On a pneumatic therapy glove, this part holds a bellows tube along the back of the little finger, with the tube's axis 11 mm above the cloth. Lengths count from the front of the first folds. Five groups of folds, 17.5 mm across and 11.6 mm long, start at 0, 18, 36, 54 and 72 mm; the plain lengths between them are 10 mm across. Ahead of 0 the tube ends in a closed nose 6.5 mm long, with a 7.5 mm shank and a barb of 9.5 mm whose square shoulder lies at 3 mm. Vacuum and stretched folds together pull the nose backward with up to 17 N. At 83.6 mm stands a collar, whose 9 mm wide flange reaches 4.5 mm forward on the cloth. In a fist the cloth under the folds lengthens by about 30 mm. The part is cemented to the cloth wherever it grips the tube; the fingertip's seam also holds down its front edge, and the collar's seam its rear end. The tube is threaded in afterwards, inside a thin sleeve. Yearly need: 10,000.

The tube must be held at its tip and at four plain lengths, while the cloth between them stretches by 30 mm. A cap and four rings on one strip keep their spacing by themselves, so nobody has to place five loose pieces. Soft TPE, 60 Shore A, injection moulded, lets the barb in and the strip stretch.

The cap's blind socket is 7 mm across, 0.5 mm tight on the shank. Behind a lip of 2.8 mm it opens into a 9 mm groove, where the barb's square shoulder locks against the vacuum. The rings are 6.4 mm long and bored to 9.7 mm, 0.3 mm tight on the tube. To let the 17.5 mm folds through, they stretch by about 80% over the sleeve; this TPE stands several times that.

The strip is 13.4 mm wide and 0.8 mm thick along its middle. A 9.4 mm window under each group leaves two rails of 2 mm, which the draft thins to 0.7 mm and which stretch easily. The last window is open at its end, so its rails pass either side of the collar's flange.

The outside drafts away from the middle plane, where the mould parts. One long core pin forms the bores. A slide from below opens the windows.

The model, in CadQuery:

```python
"""Little finger spine."""

import math
import cadquery as cq

BEAD_AT = 3
NOSE_L = 6.5
NOSE_D = 7.5
NOSE_BARB_H = 1
NECK_GRIP = 0.5
RING_GRIP = 0.3
SEAT_PLAY = 0.05
FINGER_FOLDS = dict(d=17.5, root=10, walls=(0.4, 0.25), radii=(0.3, 0.35), folds=4, pitch=2.9)  # the tube's folds; the tube, not this part, is of 87 Shore A, E 40 MPa
AXIS_H = 11  # from the cloth to the axis
CAP_L = 10
RING_L = 6.4
RING_D = 16.4
CAP_SHOULDER, CAP_NOSE_D, CAP_NOSE_DROP, CAP_NOSE_W, CAP_RAKE = 2, 8.5, 2.2, 8.5, 16  # ahead of its shoulder a cap tapers: its round top shrinks and sinks, its foot narrows, and its nose overhangs
FOOT_W, STRIP_W, STRIP_T = 14, 13.4, 0.8
CAP_EDGE_R = 2
RING_EDGE = 0.8
WINDOW_W, WINDOW_R, WINDOW_LAND = 9.4, 1.5, 0.5  # under each group of folds the strip is two rails, which stretch easily
LEAD_IN = 0.5
GROUP_L = FINGER_FOLDS["folds"] * FINGER_FOLDS["pitch"]
RING_PITCH = GROUP_L + RING_L
DRAFT, PIN_DRAFT = 1.5, 0.6
GROUPS = 5
PLAY = 0.2


def arch(x, d, drop=0.0, wide=FOOT_W):
    """A holder's section at x: round on top, its sides running down to the foot."""
    r, foot, low = d / 2, wide / 2, -AXIS_H
    way = math.atan2(-drop - low, -foot) - math.asin(r / math.hypot(foot, -drop - low))
    side, height = r * math.sin(way), -drop - r * math.cos(way)
    return (
        cq.Workplane("YZ", origin=(x, 0, 0))
        .moveTo(foot, low)
        .lineTo(side, height)
        .threePointArc((0, r - drop), (-side, height))
        .lineTo(-foot, low)
        .close()
    )


def drawn(run):
    """What the draft takes over that length."""
    return run * math.tan(math.radians(DRAFT))


def side_view(corners, deep=RING_D):
    """The room that a spine's mould leaves on both sides of its parting, within that outline."""
    room = cq.Workplane("XZ").polyline(corners).close().extrude(deep, taper=PIN_DRAFT)
    return room.mirror("XZ", union=True)


def ring():
    """Its rear face lies at x = 0."""
    body = arch(SEAT_PLAY, RING_D).extrude(-(RING_L + 2 * SEAT_PLAY))
    body = body.faces("|X").edges("not <Z").chamfer(RING_EDGE)
    return body.intersect(side_view([(-RING_L, -AXIS_H), (0, -AXIS_H), (0, AXIS_H), (-RING_L, AXIS_H)]))


def cap():
    """The tapered nose on a fingertip. Its rear face lies at x = 0."""
    nose, rake = CAP_NOSE_D / 2 - CAP_NOSE_DROP + PLAY, math.tan(math.radians(CAP_RAKE))
    sections = [
        arch(SEAT_PLAY, RING_D - RING_EDGE),
        arch(-RING_EDGE / 2, RING_D),
        arch(-CAP_SHOULDER, RING_D),
        arch(-CAP_L - SEAT_PLAY, CAP_NOSE_D, CAP_NOSE_DROP, CAP_NOSE_W),
    ]
    behind_rake = (
        cq.Workplane(cq.Plane((-CAP_L - SEAT_PLAY, 0, nose), (0, 1, 0), (1, 0, rake)))
        .rect(4 * AXIS_H, 4 * AXIS_H)
        .extrude(2 * AXIS_H)
    )
    body = cq.Workplane(obj=cq.Solid.makeLoft([s.val() for s in sections], True)).intersect(behind_rake)
    body = body.faces("<X").edges("not <Z").fillet(CAP_EDGE_R)
    return body.intersect(
        side_view([((nose + AXIS_H) * rake - CAP_L, -AXIS_H), (0, -AXIS_H), (0, AXIS_H), ((nose - AXIS_H) * rake - CAP_L, AXIS_H)])
    )


def rings():
    """The rear face of each ring, from that of the cap."""
    return [k * RING_PITCH for k in range(1, GROUPS)]


def spine_bore(end):
    """The blind socket in the cap, with the groove for the tube's barb, and the bore through the rings."""
    deep, nose, wide = NOSE_L + PLAY, (NOSE_D - NECK_GRIP) / 2, (FINGER_FOLDS["root"] - RING_GRIP) / 2
    groove = [(-BEAD_AT - NOSE_BARB_H, nose + NOSE_BARB_H), (PLAY - BEAD_AT, nose + NOSE_BARB_H), (PLAY - BEAD_AT, nose - drawn(BEAD_AT))]
    corners = [(-deep, nose - drawn(deep)), *groove, (-LEAD_IN, nose), (wide - nose - LEAD_IN, wide), (end, wide)]
    return (
        cq.Workplane("XY")
        .polyline([(-deep, 0), *corners, (end, 0)])
        .close()
        .revolve(360, (0, 0, 0), (1, 0, 0))
    )


def window(x, long):
    """The steel that opens the strip under a group of folds, from x on."""
    return (
        cq.Workplane("XY", origin=(x + long / 2, 0, -AXIS_H - PLAY))
        .placeSketch(cq.Sketch().rect(long, WINDOW_W).vertices().fillet(WINDOW_R))
        .extrude(STRIP_T + 2 * PLAY, taper=DRAFT)
    )


low, top, end = -AXIS_H, STRIP_T - AXIS_H, rings()[-1] + GROUP_L - PLAY
moulding = side_view([(-CAP_SHOULDER, low), (end, low), (end, top), (-CAP_SHOULDER, top)], STRIP_W / 2)
moulding = moulding.union(cap())
for x in rings():
    moulding = moulding.union(ring().translate((x, 0, 0)))
moulding = moulding.cut(spine_bore(end))

# The last window is open, and its rails pass the knuckle collar's flange.
long = GROUP_L - 2 * WINDOW_LAND
for x in [0, *rings()[:-1]]:
    moulding = moulding.cut(window(x + WINDOW_LAND, long))
moulding = moulding.cut(window(rings()[-1] + WINDOW_LAND, long + GROUP_L / 2))

result = moulding
```
